The right-hand arm that carries a robot's camera head is a bare 6 mm aluminium plate, and this part hides it and its screws from weather and hands. In the plate's plane, from the tilt axis with x to the rear and z up, the plate has a round end of 26 mm radius about the axis and corners near (-58, 116), (71, 147) and (86, 115) mm; it offers an M4 thread at (17, 66) and 4.5 mm holes at (-32, 84) and (58, 92), and screw heads up to 5 mm high stand on its outer face: six of 7 mm diameter on a 35 mm circle about the axis, the first at (17.5, 0), and three of 8.5 mm at x = -36, 12 and 60, z = 111. The plate has an 18 mm hole about the axis and two windows, one within x = -27 to 39 and z = 28 to 55, the other within x = -24 to 50 and z = 76 to 100. Head and pan body leave 6 mm free behind the plate's edge and round it; further in, the head's frame and shaft are bolted to its back. Someone may push on it with 200 N; it lives outdoors in the sun, and 200 are made each year.

Sun and rain call for ASA, and a deep shell with posts inside calls for moulding. The walls are 2.5 mm with 1° of draft, and the outer edge is rounded by 10 mm.

The cover stands 20 mm off the plate's outer face, well above the screw heads. Its skirt passes at least 1.3 mm clear of the plate's edge and reaches 4 mm behind it, so the bare metal is hidden and 2 mm stays free to the head.

One M4 × 20 screw holds it. Its head sits in a well, 2 mm below the surface, on a boss that stands on the plate; the screw's last 6 mm fill the plate's thread. Two tapered pegs of about 4 mm enter the plate's holes and stop the cover from turning, and 11 mm wide ribs beside them rest on the plate. If the boss alone took the 200 N straight on, its foot of about 37 mm² would see 5.4 MPa. A push at the round end is more than the boss can hold: at the tilt axis it acts 68 mm from the boss, the ribs lie on the far side and lift off, and 14 N m would put some 260 MPa into the foot, where ASA yields near 45 MPa. So a hollow post runs from the ceiling to the plate at (0, -17.5), 8 mm across with a 5 mm bore at its foot; it clears the screw heads beside it by 1.5 mm and sees 6.5 MPa under 200 N. Its wall, 1.5 mm at the foot, is about as thin as the ribs, which keeps the sink mark on the outside small. Boss, post, ribs and pegs all point one way, so a plain two-part mould releases them.

The part in build123d (millimetres):

```python
"""Right arm cover. The origin lies on the tilt axis, 107 mm inboard of the plate's inner face; x points to the rear, y outward and z up."""

import math
from functools import cache
from build123d import *

CLEAR = {2.5: 2.9, 3: 3.4, 4: 4.5, 5: 5.5, 6: 6.6, 8: 9}  # clearance holes
UP = (Align.CENTER, Align.CENTER, Align.MIN)


def outline(corners):
    """A face through corners (x, y) or (x, y, radius)."""
    with BuildSketch(mode=Mode.PRIVATE) as sketch:
        turn = sum(a[0] * b[1] - a[1] * b[0] for a, b in zip(corners, [*corners[1:], corners[0]]))
        Polygon(*[c[:2] for c in (corners if turn > 0 else corners[::-1])], align=None)
        for x, y, *radius in corners:
            if radius and radius[0]:
                fillet(sketch.vertices().sort_by_distance((x, y, 0))[0], radius[0])
    return sketch.sketch


def turned(profile):
    """Revolves a closed profile of (diameter, z) or (diameter, z, radius) about z."""
    face = outline([(d / 2, *rest) for d, *rest in profile])
    with BuildPart(mode=Mode.PRIVATE) as part:
        with BuildSketch(Plane.XZ):
            add(face)
        revolve(axis=Axis.Z)
    return part.part


def axis_at(origin, way):
    """A place whose z points along way."""
    return Plane(origin, z_dir=way).location


def cut_at(places, tool):
    """Subtracts a tool at each place from the part being built."""
    add([place * tool for place in places], mode=Mode.SUBTRACT)


def on_side(x, z, y):
    """A place on either side wall, z pointing outward."""
    return axis_at((x, y, z), (0, math.copysign(1, y), 0))


ARM_Y = 107
ARM_T = 6
ARM_R, ARM_INNER, ARM_OUTER, ARM_WALL, ARM_EDGE_R = 30, 103, 133, 2.5, 10
ARM_DRAFT, ARM_PEG_D = 1, 4.2
ARM_CORNERS = [(-63, 119), (73, 152), (90, 115)]  # x, z: top front, top rear, knee
ARM_COVER_SCREW = (17, 66)
ARM_COVER_POST = (0, -17.5)  # x, z: between two of the trunnion's screw heads
ARM_PEGS = [(-32, 84), (58, 92)]


def arm_corners(inset):
    """The arm in side view: a round tip about the tilt axis and three corners."""
    front, rear = [math.degrees(math.atan2(z, x) + side * math.acos(ARM_R / math.hypot(x, z))) for (x, z), side in ((ARM_CORNERS[0], 1), (ARM_CORNERS[2], -1))]
    with BuildSketch(mode=Mode.PRIVATE) as sketch:
        with BuildLine():
            tip = CenterArc((0, 0), ARM_R, front, rear + 360 - front)
            Polyline(tip @ 1, *ARM_CORNERS[::-1], tip @ 0)
        make_face()
        fillet([sketch.vertices().sort_by_distance((*corner, 0))[0] for corner in ARM_CORNERS], ARM_EDGE_R + 1)
        if inset:
            offset(amount=-inset)
    return sketch.sketch


ARM_COVER_SEAT = ARM_Y + ARM_T + 14


def arm_skin(inset):
    with BuildPart(mode=Mode.PRIVATE) as body:
        with BuildSketch(Plane.XZ.offset(ARM_INNER)):
            add(arm_corners(inset))
        extrude(amount=ARM_OUTER - ARM_INNER - inset, taper=ARM_DRAFT)
        fillet(body.faces().sort_by(Axis.Y)[0].edges(), ARM_EDGE_R - inset)
    return body.part


@cache
def make_left_arm_cover():
    """One screw draws its boss and the ribs of two pegs on to the arm; a hollow post props the round end."""
    arm = ARM_Y + ARM_T
    height, seat = ARM_OUTER - arm - 1, ARM_COVER_SEAT - arm
    with BuildPart(mode=Mode.PRIVATE) as peg:
        Box(1.4, 11, height, align=UP)
        draft(peg.faces().filter_by(Plane.XY, reverse=True), Plane.XY, -0.7)
        add(turned([(0, -4), (ARM_PEG_D - 0.2, -4), (ARM_PEG_D + 0.25, height), (0, height)]))
    with BuildPart() as cover:
        add(arm_skin(0))
        add(arm_skin(ARM_WALL), mode=Mode.SUBTRACT)
        add(on_side(*ARM_COVER_SCREW, -arm) * turned([(0, 0), (8.4, 0), (8.8, seat - 2.5), (12.4, seat - 2), (12.8, height), (0, height)]))
        add([on_side(x, z, -arm) * peg.part for x, z in ARM_PEGS])
        add(on_side(*ARM_COVER_POST, -arm) * turned([(5, 0), (8, 0), (8.3, height), (4.7, height)]))
        cut_at([on_side(*ARM_COVER_SCREW, -ARM_COVER_SEAT)], turned([(0, -seat), (CLEAR[4] + 0.3, -seat), (CLEAR[4], 0), (8, 0), (8.4, 10), (0, 10)]))
    return cover.part


with BuildPart() as cover:
    add(mirror(make_left_arm_cover(), about=Plane.XZ, mode=Mode.PRIVATE))

result = cover.part
```
